Carries cell, motor, switch and leads inside a toy's body, and goes in ready wired. Datum: x along the body, y across (left is negative), z up.
- AAA cell, at most 10.5 × 44.5 mm, along x at z 19.7, put in from below; plus end at +x. A reversed cell must not make contact.
- Contacts of 0.2 × 4.5 mm strip clip on both ends; with a spring they need 48 mm between their faces.
- Motor 12 mm across, flats 10 apart above and below, along y at x −20.8, z 35.6.
- Slide switch 8.5 × 3.7 × 3.5 mm on the left at x −7.3, z 14.7 to 18.2, lever down.
- Left side: gear posts 3.4 mm across at x ±8, z 24.4, with gears from y −10.3 outward; crank hubs 4.4 mm across at x ±19, z 21, ending at y −8.9.
- Right side: a gear plate, its inner face at y 7.5 beside the cell, backs the holder.
- Three leads, 0.9 mm, kept off the gears.
- Belly cover at z 14.3; its hooks (x −8 and 9.5, right) and lug (x 1.8, left) reach up to 2 mm higher.
- 60,000 a year.

One ABS moulding replaces several brackets. It is parted along its middle, and a slide forms the cell's bay from below.

The bay is 10.9 mm wide and 48.4 long, with walls of about 1.2 mm onto which the contacts clip. Two ribs beside the plus contact stand 0.5 mm proud of it. A cell's button passes between them, but the flat end of a reversed cell stops on them. Plus and minus signs are sunk into the roof.

Above the trough, a closed ring 4.4 mm wide grips the motor with 0.08 mm of squeeze. The switch sits in a side pocket, open outward for assembly.

On the left, two sockets take the gear posts, and their ends stand 0.2 mm behind the gears to keep them in place. Two more, bored 4.6 mm, are the crank hubs' bearings. Three forks on the roof hold two of the leads at z 27.8; the third runs from the motor down to the minus contact, past the −x end and clear of the gears. Notches in the lower edge clear the cover's hooks and lug.

CAD program (CadQuery, mm):

```python
"""Battery holder. Trough for the cell, with the motor's cradle above and the switch's pocket on its left."""

import math
import cadquery as cq


def polar(length, angle, start=(0, 0)):
    return start[0] + length * math.cos(math.radians(angle)), start[1] + length * math.sin(math.radians(angle))


def ahead(place):
    """The twin of a place behind the middle of the gearbox."""
    return -place[0], place[1]


def centres(*counts):
    """The distance between two gears with so many teeth."""
    return MODULE * sum(counts) / 2


WALL = 1.3
DRAFT, FINE = 0.7, 0.55  # degrees; FINE on posts, pegs and their holes
WIDE_GRIP = 0.08
PLAY, LEAD_IN = 0.2, 0.3  # of a moulded journal
MODULE = 0.5
MOTOR_TEETH = 7
WHEEL_TEETH = 34
OUTPUT_TEETH = 10
THIN_TEETH = 22
CRANK_TEETH = 24
THIN_Z = 24.4
LEG_LEAN = 30
SPREAD = 12 * 360 / (THIN_TEETH + CRANK_TEETH)  # between a leg's cranks, seen from their thin gear: both pins then point the same way
RISE = 60 / (OUTPUT_TEETH + THIN_TEETH)  # of the output gear over the thin gears: front and rear are then half a turn apart
THIN = (polar(centres(OUTPUT_TEETH, THIN_TEETH), RISE)[0], THIN_Z)
UPPER, LOWER = (polar(centres(THIN_TEETH, CRANK_TEETH), LEG_LEAN + way * SPREAD / 2, THIN) for way in (1, -1))
FIRST = ahead(UPPER)
MOTOR = (FIRST[0] - centres(MOTOR_TEETH, WHEEL_TEETH), FIRST[1])
TEETH_Y = 10.3
THIN_POST = 3.4
CRANK_HUB = 4.4
CRANK_HUB_L = 1.4
HUB_SOCKET = 7
TRUNK = [(-32, 14.7, 13.6, 43.6, 5.5, 4.2), (-28, 14.7, 13.6, 44.9, 5.5, 3.4), (-22, 14.7, 13.6, 46.4, 5.5, 2.2), (-15, 14.7, 13.6, 47.4, 5.5, 2), (-7, 14.7, 13.6, 47.8, 5.5, 2),
         (0, 14.7, 13.6, 47.5, 5.5, 2), (8, 14.7, 13.6, 46.2, 5.5, 2), (16, 14.7, 13.6, 43.9, 5.5, 2), (24, 14.5, 13.6, 40.6, 5.4, 2.2), (30, 14, 13.6, 37.6, 5.2, 2.7), (37, 13.2, 13.8, 33.4, 4.9, 3.5)]
SKIRT_Y = 7.5
CELL_Z = 19.7
BAY_W, BAY_L, HOLDER_WALL, HOLDER_Z = 10.9, 48.4, 1.2, 14.4
HOLDER_HALF, HOLDER_END = BAY_W / 2 + HOLDER_WALL, BAY_L / 2 + HOLDER_WALL
CONTACT_T = 0.2
CONTACT_W = 4.5
CONTACT_Z = HOLDER_Z + 0.5
LEAD_D = 0.9
MOTOR_D = 12
MOTOR_FLATS = 10
CRADLE_L = 4.4
LEAD_FORKS, LEAD_Y, LEAD_Z = (-17, 2.6, 12.5), 3.9, 27.8  # they hold the leads on top of the trough, away from the gears
GUARD_W, GUARD_PROUD, SIGN_X, SIGN_L = 1.1, 0.5, 17, 3.6  # beside the plus contact: a reversed cell's flat end stops on them
SWITCH_L = 8.5
SWITCH_W = 3.7
SWITCH_H = 3.5
SWITCH_PITCH = 2.5
SWITCH_X = -7.3
SWITCH_Z = 14.7
SWITCH_Y = HOLDER_HALF + SWITCH_W / 2
COVER_TABS = (-8, 9.5)
LUG_X = 1.8
LUG_Z = 14.6
LUG_W = 5
LUG_T = 1
LEAN = math.tan(math.radians(DRAFT))


def side(place, depth):
    """The point at that depth on the left side."""
    return cq.Vector(place[0], -depth, place[1])


def peg(root, tip, d, draft=DRAFT):
    """A round boss, peg or core pin, d across at its tip and wider toward its root."""
    run = tip - root
    if not draft:
        return cq.Solid.makeCylinder(d / 2, run.Length, root, run)
    return cq.Solid.makeCone(d / 2 + run.Length * math.tan(math.radians(draft)), d / 2, run.Length, root, run)


def post(root, tip, d):
    """A finely tapered post, or its hole, d across at its root."""
    return peg(root, tip, d - 2 * (tip - root).Length * math.tan(math.radians(FINE)), FINE)


def funnel(mouth, toward, d, deep=LEAD_IN):
    """The lead-in of a hole that is d across."""
    return peg(mouth, mouth + (toward - mouth).normalized() * deep, d, 45)


def recess(x, half, low, high, start, end):
    """A rectangular pocket sunk into the left side from depth start to end; it narrows on its way."""
    return (
        cq.Workplane("ZX", origin=(0, -start, 0))
        .moveTo((low + high) / 2, x)
        .rect(high - low, 2 * half)
        .extrude(start - end, taper=FINE)
    )


def bay(half, low, reach):
    """The cell's trough, open downward, reaching equally far to front and rear."""
    a, b = polar(half, DRAFT, (0, CELL_Z)), (half + (CELL_Z - low) * LEAN, low)
    return (
        cq.Workplane("YZ", origin=(-reach, 0, 0))
        .moveTo(*b)
        .lineTo(*a)
        .threePointArc((0, CELL_Z + half), ahead(a))
        .lineTo(*ahead(b))
        .close()
        .extrude(2 * reach)
    )


def can(grow=0):
    """The motor's section, as long as its cradle."""
    r, h = MOTOR_D / 2 + grow, MOTOR_FLATS / 2 + grow
    w = math.sqrt(r**2 - h**2)
    return (
        cq.Workplane("XZ", origin=(MOTOR[0], CRADLE_L / 2, MOTOR[1]))
        .moveTo(-w, -h)
        .lineTo(w, -h)
        .threePointArc((r, 0), (w, h))
        .lineTo(-w, h)
        .threePointArc((-r, 0), (-w, -h))
        .close()
        .extrude(CRADLE_L)
    )


def holder_room():
    """The bay, with its plus and minus signs, the guards of the plus contact, and notches for the contacts and for the cover's tabs and lug."""
    guard, roof, low = CONTACT_X - GUARD_PROUD, CELL_Z + BAY_W / 2, HOLDER_Z - 2

    def notch(x, y, length, width, top):
        return cq.Workplane("XY", origin=(x, y, low)).rect(length, width).extrude(top - low)

    room = bay(BAY_W / 2, low, BAY_L / 2 + 1).intersect(
        cq.Workplane("XY", origin=(0, 0, low)).rect(BAY_L + 0.08, 16).extrude(30 - low, taper=DRAFT)
    )
    for way in (1, -1):
        near = way * (CONTACT_W / 2 + 0.1)
        room = room.cut(
            cq.Workplane("XZ")
            .workplane(offset=near)
            .polyline([(BAY_L / 2 + 0.1, CONTACT_Z), (guard, CONTACT_Z + 2), (guard - 0.1, roof + 1), (HOLDER_END, roof + 1)])
            .close()
            .extrude(way * GUARD_W)
        )
    for x, length, width in ((SIGN_X, SIGN_L, 0.7), (-SIGN_X, SIGN_L, 0.7), (SIGN_X, 0.7, SIGN_L)):
        room = room.union(cq.Workplane("XY", origin=(x, 0, roof + 0.15 - 1)).rect(length, width).extrude(1))
    room = room.union(notch(0, 0, 2 * HOLDER_END + 2, CONTACT_W + 0.2, CONTACT_Z))
    room = room.union(notch(0, 0, 2 * HOLDER_END + 2, 2 * HOLDER_HALF, HOLDER_Z))
    for x in COVER_TABS:
        room = room.union(notch(x, 6, 4.6, 4, HOLDER_Z + 2.4))
    return room.union(notch(LUG_X, -6, LUG_W + 0.6, 4, LUG_Z + LUG_T + 0.2))


CONTACT_GAP = HOLDER_WALL
CONTACT_X = HOLDER_END - HOLDER_WALL / 2 - CONTACT_GAP / 2 - CONTACT_T  # of its face in the bay

out = TEETH_Y - 0.2
plan = [(-HOLDER_END, 0), (-HOLDER_END + 0.1, 8), (HOLDER_END - 0.1, 8),
        (HOLDER_END, 0), (HOLDER_END - 0.1, -8), (-HOLDER_END + 0.1, -8)]
holder = bay(HOLDER_HALF - 0.07, HOLDER_Z, HOLDER_END + 1).intersect(
    cq.Workplane("XY", origin=(0, 0, HOLDER_Z)).polyline(plan).close().extrude(30 - HOLDER_Z)
)

neck = (
    cq.Workplane("XZ", origin=(MOTOR[0], CRADLE_L / 2, (CELL_Z + 4 + MOTOR[1]) / 2))
    .rect(4, MOTOR[1] - CELL_Z - 4)
    .extrude(CRADLE_L)
)
holder = holder.union(can(HOLDER_WALL).union(neck).cut(can(-WIDE_GRIP / 2)))

for place in (THIN, ahead(THIN)):  # sockets for the thin gears' posts
    holder = holder.union(peg(side(place, 0), side(place, out), THIN_POST + 2))
    holder = holder.cut(post(side(place, TRUNK[0][1] - WALL / 2), side(place, HOLDER_HALF), THIN_POST))

for place in (LOWER, ahead(LOWER)):  # the inner journals of the lower cranks
    mouth, floor = side(place, TEETH_Y - 0.1), side(place, TEETH_Y - CRANK_HUB_L - 0.1)
    holder = (
        holder.union(peg(side(place, 2), mouth, HUB_SOCKET))
        .cut(peg(mouth, floor, CRANK_HUB + PLAY, 0))
        .cut(funnel(mouth, floor, CRANK_HUB + PLAY, 0.2))
        .cut(peg(side(place, TEETH_Y), side(place, HOLDER_HALF), CRANK_HUB - 1.4))
    )

for x in LEAD_FORKS:
    low, high = CELL_Z + 3, LEAD_Z + 1.7
    fork = cq.Workplane("XZ").moveTo(x, (low + high) / 2).rect(1.3, high - low).extrude(LEAD_Y + 1.7, taper=DRAFT)
    holder = holder.union(fork).cut(
        recess(x, 1, LEAD_Z - LEAD_D / 2 - 0.02, LEAD_Z + LEAD_D / 2 + 0.02, LEAD_Y + 1.7, LEAD_Y - LEAD_D / 2)
    )

for x in (-14, 14):  # pads against the right gear plate
    holder = holder.union(peg(cq.Vector(x, HOLDER_HALF - 0.6, CELL_Z), cq.Vector(x, SKIRT_Y - 0.1, CELL_Z), 1.8))

pocket = (
    cq.Workplane("XZ", origin=(SWITCH_X, 1 - HOLDER_HALF, SWITCH_Z + SWITCH_H / 2))
    .rect(SWITCH_L + 2.2, SWITCH_H + 2.2)
    .extrude(out - HOLDER_HALF + 1, taper=DRAFT)
)
holder = holder.union(pocket).cut(recess(SWITCH_X, SWITCH_L / 2, SWITCH_Z, SWITCH_Z + SWITCH_H, out, HOLDER_HALF))
for low, high, reach, start in ((SWITCH_Z - 2, SWITCH_Z + 1, 2.5, HOLDER_HALF), (SWITCH_Z + 1, SWITCH_Z + SWITCH_H + 1.5, SWITCH_PITCH + 0.6, SWITCH_Y - 0.6)):
    holder = holder.cut(recess(SWITCH_X, reach, low, high, out, start))

result = holder.cut(holder_room())
```
